- Front shell of a touch screen that faces a walking patient.
- Datum: the screen's centre and the front face of its back plate.
- Back plate: 356 × 245 mm, corners rounded by 14. Six 2.9 mm tapping screws come through it from behind, reaching 6.5 mm, at (±171, 12), (±135, 115.5) and (±135, −115.5).
- Touch panel: 322 × 206 × 8 mm, 750 g, glass. Up to 7 mm of its rim may be covered.
- A computer 19 mm high sits on the back plate, behind the panel.
- Pressed by fingers, leaned on now and then, and wiped with disinfectant.
- 100 a year; a mould must not be assumed to pay.

A shell with a bezel and six screw posts would normally be moulded, but 100 a year doesn't repay a tool of this size. Printed in PA12 powder it needs no draft and no supports, and paint closes the surface for wiping.

The outline follows the back plate. Walls and bezel are 3 mm thick, and the front edges are rounded by 4 mm where hands touch them. The window of 310 × 194 mm covers 6 mm of the panel's rim all round, which is the ledge that the glass is bonded to from inside.

Depth comes from the stack: 19 for the computer, 8 for the panel and 3 of air make 30, plus the bezel. The six posts are 9 mm thick and merge with the side walls, so they are braced and still clear the panel. Their 2.3 mm holes take the tapping screws directly.

The part in CadQuery (millimetres):

```python
"""Screen frame."""

import cadquery as cq


def grid(us, vs):
    return [(u, v) for u in us for v in vs]


def both(size):
    return (-size, size)


PLATE = 3
PRINT_WALL = 3
SCREEN_W = 356
SCREEN_H = 245
SCREEN_D = 36
SCREEN_R = 14
PANEL_W = 322
PANEL_H = 206
BEZEL_LAP = 6
SCREEN_SCREWS = [*grid(both(171), (12,)), *grid(both(135), both(115.5))]


def rounded_block(length, width, radius, depth):
    return cq.Workplane("YZ").rect(length, width).extrude(depth).edges("|X").fillet(radius)


depth = SCREEN_D - PLATE
cavity = rounded_block(SCREEN_W - 2 * PRINT_WALL, SCREEN_H - 2 * PRINT_WALL, SCREEN_R - PRINT_WALL, depth - PRINT_WALL)
window = rounded_block(PANEL_W - 2 * BEZEL_LAP, PANEL_H - 2 * BEZEL_LAP, 2, depth)
studs = cq.Workplane("YZ").pushPoints(SCREEN_SCREWS).circle(9 / 2).extrude(depth - PRINT_WALL + 0.5)
pilot_holes = cq.Workplane("YZ").pushPoints(SCREEN_SCREWS).circle(2.3 / 2).extrude(12)

frame = (
    rounded_block(SCREEN_W, SCREEN_H, SCREEN_R, depth)
    .faces(">X").edges().fillet(4)
    .cut(cavity)
    .cut(window)
    .union(studs)
    .cut(pilot_holes)
)

result = frame
```
